- Job: in a chromatograph's sampler, bring one vial (12 x 32 mm) or one of four bottles (15 x 45 mm) under a vertical needle line, 35.5 mm from the turning axis. At one stop, let the syringe slide pass straight down.
- Datum: axis and shoulder of the driving spindle. The shoulder is 18 mm across, with an 8 mm pilot 2 mm high, an M5 stud for a hand nut, and a 2 mm drive pin at radius 6.5 mm that stands up 2 mm.
- The vial stands 27.5 mm below the shoulder, the bottles 39.5 mm.
- The motor under it fills 50 mm diameter up to 25.5 mm below the shoulder, and 38 mm up to 16.5 mm below.
- The slide needs 24 to 43 mm right of the axis and 9 to 29 mm behind it.
- Room: radius 45 mm, down to 43.5 mm.
- A Hall switch 46 mm below, at radius 32.5 mm, finds home.
- Load 14 N down on a vial. An arm sets vials in up to 1 mm off centre. Solvent spills.
- 3,000 a year.

Five pockets, a hub and an open side in one piece suit a moulding, and 3,000 a year pays for the tool. Glass-filled PBT is stiff and takes brief solvent spills.

The turret is 87 mm across with 2 mm walls, and about 1.5 mm round the pockets. The pockets sit 45° apart, which leaves 134° of the deck cut away for the slide. The bottle cups end 26 mm from the axis, so they clear the motor's corners by 1 mm.

The vial's bore widens from 12.1 mm at its floor, and a 16 mm funnel above it, set 0.8 mm inwards to stay within the rim, catches a vial that comes down 1 mm off. A rib stays this pocket, which stands at the end of the deck. Each bottle pocket has a slot through the skirt that shows the liquid's level.

The hub's top is 2.5 mm thick, with an 8.1 mm hole and a short slot for the drive pin, so the turret goes on in one position only. A seat for a 4 x 2 mm magnet lies under one bottle.

The model, in build123d:

```python
"""Turret. It turns about the z axis; x points right and y to the rear. Heights are above the bench, and the spindle's shoulder lies at z = 67.5."""

import math
from build123d import *

WALL = 2.5
RIB = 1.6
DRAFT = 1
FINE_DRAFT = 0.6
MAGNET_H = 2
MAGNET_SEAT = 4.1
PIN_D = 2
TURRET_R = 43.5
TURRET_Z0 = 25
TURRET_Z1 = 60
TURRET_WALL = 2
HUB_D = 46
HUB_Z = 70
POCKET_R, POCKET_STEP, POCKET_FIRST, BOTTLE_POCKETS = 35.5, 45, -28, 4
VIAL_BORE, BOTTLE_BORE, VIAL_FLOOR, BOTTLE_FLOOR = 12.3, 15.5, 40, 28  # 12 x 32 vials; 15 x 45 bottles, 48 high with their caps
FUNNEL_D, FUNNEL_H, FUNNEL_ANGLE, FUNNEL_R = 16, 4.5, 30, POCKET_R - 0.8  # it leads the vial into its pocket
POCKET_RIB_L, POCKET_RIB_H, POCKET_RIB_ANGLE = 12, 12, 38  # it stays the vial's pocket against the end of the deck
POCKET_ANGLES = [POCKET_FIRST - POCKET_STEP * k for k in range(BOTTLE_POCKETS + 1)]
SPINDLE_PILOT = 8
DRIVE_PIN_R = 6.5
WAYS = {"x": Vector(1, 0, 0), "y": Vector(0, 1, 0), "z": Vector(0, 0, 1)}
PLANES = {"x": Plane.YZ, "y": Plane.XZ, "z": Plane.XY}


def polar(r, angle):
    return r * math.cos(math.radians(angle)), r * math.sin(math.radians(angle))


def outline(*corners):
    """A closed outline through (u, v) or (u, v, corner radius)."""
    points = [c[:2] for c in corners]
    area = sum(a[0] * b[1] - a[1] * b[0] for a, b in zip(points, points[1:] + points[:1]))
    with BuildSketch() as sketch:
        Polygon(*(points if area > 0 else points[::-1]), align=None)
        for u, v, r in (c for c in corners if len(c) == 3 and c[2]):
            fillet(sketch.vertices().sort_by_distance((u, v, 0))[0], r)
    return sketch.sketch


def rect(u0, u1, v0, v1, r=0):
    return outline((u0, v0, r), (u1, v0, r), (u1, v1, r), (u0, v1, r))


def rects(w, h, centres, r=0):
    with BuildSketch() as sketch:
        with Locations(*centres):
            RectangleRounded(w, h, r) if r else Rectangle(w, h)
    return sketch.sketch


def discs(d, centres=((0, 0),)):
    with BuildSketch() as sketch:
        with Locations(*centres):
            Circle(d / 2)
    return sketch.sketch


def slots(length, w, centres, angle=0):
    with BuildSketch() as sketch:
        with Locations(*centres):
            SlotOverall(length, w, rotation=angle)
    return sketch.sketch


def sector(r0, r1, start, end):
    """Part of a ring, anticlockwise from one angle to the other."""
    wedge = outline((0, 0), *(polar(2 * r1, start + (end - start) * k / 4) for k in range(5)))
    return (discs(2 * r1) - discs(2 * r0) if r0 else discs(2 * r1)) & wedge


def pad(sketch, axis, start, end, draft=0, mode=Mode.ADD):
    """Extrudes a sketch along an axis; it is true at start and narrows by the draft. Its (u, v) are the two other axes."""
    placed = Pos(WAYS[axis] * start) * PLANES[axis].location * sketch
    return extrude(placed.faces(), abs(end - start), dir=WAYS[axis] * (end - start), taper=draft, mode=mode)


def cut(sketch, axis, start, end, draft=0):
    return pad(sketch, axis, start, end, draft, Mode.SUBTRACT)


def turned(profile, place=Location(), mode=Mode.ADD):
    """Revolves a profile of (radius, height) about the z axis of a place."""
    return revolve((place * Plane.XZ.location * outline(*profile)).faces(), Axis.Z.located(place), mode=mode)


TURRET_SPAN = (POCKET_ANGLES[-1] - 29, POCKET_FIRST + 8)
BOTTLES = [polar(POCKET_R, a) for a in POCKET_ANGLES[1:]]
VIAL, FUNNEL = polar(POCKET_R, POCKET_FIRST), polar(FUNNEL_R, POCKET_FIRST)


def turret_opening():
    """The skirt's open side."""
    return sector(HUB_D / 2, TURRET_R + 6, POCKET_FIRST - 14, TURRET_SPAN[0] + 360)


skin, deck = TURRET_WALL, TURRET_Z1 - TURRET_WALL
with BuildPart() as turret:
    pad(discs(2 * TURRET_R), "z", TURRET_Z0, TURRET_Z1, FINE_DRAFT)
    cut(discs(2 * (TURRET_R - skin)), "z", TURRET_Z0, deck, FINE_DRAFT)
    cut(turret_opening(), "z", TURRET_Z0, deck, FINE_DRAFT)
    cut(sector(HUB_D / 2 + 1, 50, TURRET_SPAN[1] + 9, TURRET_SPAN[0] + 360), "z", deck, TURRET_Z1)
    cup = discs(BOTTLE_BORE + 3.4, [(POCKET_R, 0)]) + rects(8, BOTTLE_BORE + 3.4, [(POCKET_R + 4, 0)])  # its sides run straight into the skirt
    for angle in POCKET_ANGLES[1:]:
        pad(Rot(0, 0, angle) * cup, "z", deck, TURRET_Z0, FINE_DRAFT)
    pad(discs(VIAL_BORE + 3.4, [VIAL]), "z", deck, VIAL_FLOOR - skin, FINE_DRAFT)
    pad(discs(FUNNEL_D + 1.4, [FUNNEL]), "z", deck, TURRET_Z1 - FUNNEL_H - 0.5, FINE_DRAFT)
    pad(Pos(*VIAL) * Rot(0, 0, POCKET_RIB_ANGLE) * rect(0, POCKET_RIB_L, -RIB / 2, RIB / 2), "z", deck, deck - POCKET_RIB_H, FINE_DRAFT)
    pad(discs(2 * TURRET_R), "z", TURRET_Z0, TURRET_Z1, FINE_DRAFT, Mode.INTERSECT)
    turned([(0, deck), (HUB_D / 2 + 0.2, deck), (HUB_D / 2, HUB_Z, 1.5), (0, HUB_Z)])
    cut(discs(HUB_D - 2 * skin), "z", deck, HUB_Z - WALL, DRAFT)
    for angle in POCKET_ANGLES:
        bore, floor = (VIAL_BORE, VIAL_FLOOR) if angle == POCKET_FIRST else (BOTTLE_BORE, BOTTLE_FLOOR)
        place = Rot(0, 0, angle) * Pos(POCKET_R, 0, 0)
        mouth = [(bore / 2 + 0.2, TURRET_Z1)] if angle == POCKET_FIRST else [(bore / 2 + 0.2, deck + 0.8), (bore / 2 + 1, TURRET_Z1)]
        turned([(0, floor), (bore / 2 - 0.1, floor), *mouth, (0, TURRET_Z1)], place, Mode.SUBTRACT)
        if angle != POCKET_FIRST:  # a window shows each bottle's level
            cut(place * rect(0, 12, -5.6, 5.6), "z", TURRET_Z1, floor, FINE_DRAFT)
            extrude((place * Plane.YZ.location * outline((0, TURRET_Z1 - 14), (8, TURRET_Z1), (-8, TURRET_Z1))).faces(), 12, mode=Mode.SUBTRACT)
            cut(discs(2.6, [polar(HUB_D / 2 + 1.6, angle)]), "z", deck, TURRET_Z1)
    cut(discs(FUNNEL_D, [FUNNEL]), "z", TURRET_Z1, TURRET_Z1 - FUNNEL_H, FUNNEL_ANGLE)
    cut(discs(MAGNET_SEAT, [BOTTLES[2]]), "z", TURRET_Z0, TURRET_Z0 + MAGNET_H)
    cut(discs(SPINDLE_PILOT + 0.1) + slots(2.8, PIN_D + 0.1, [(DRIVE_PIN_R, 0)]), "z", HUB_Z - WALL, HUB_Z)

result = turret.part
```
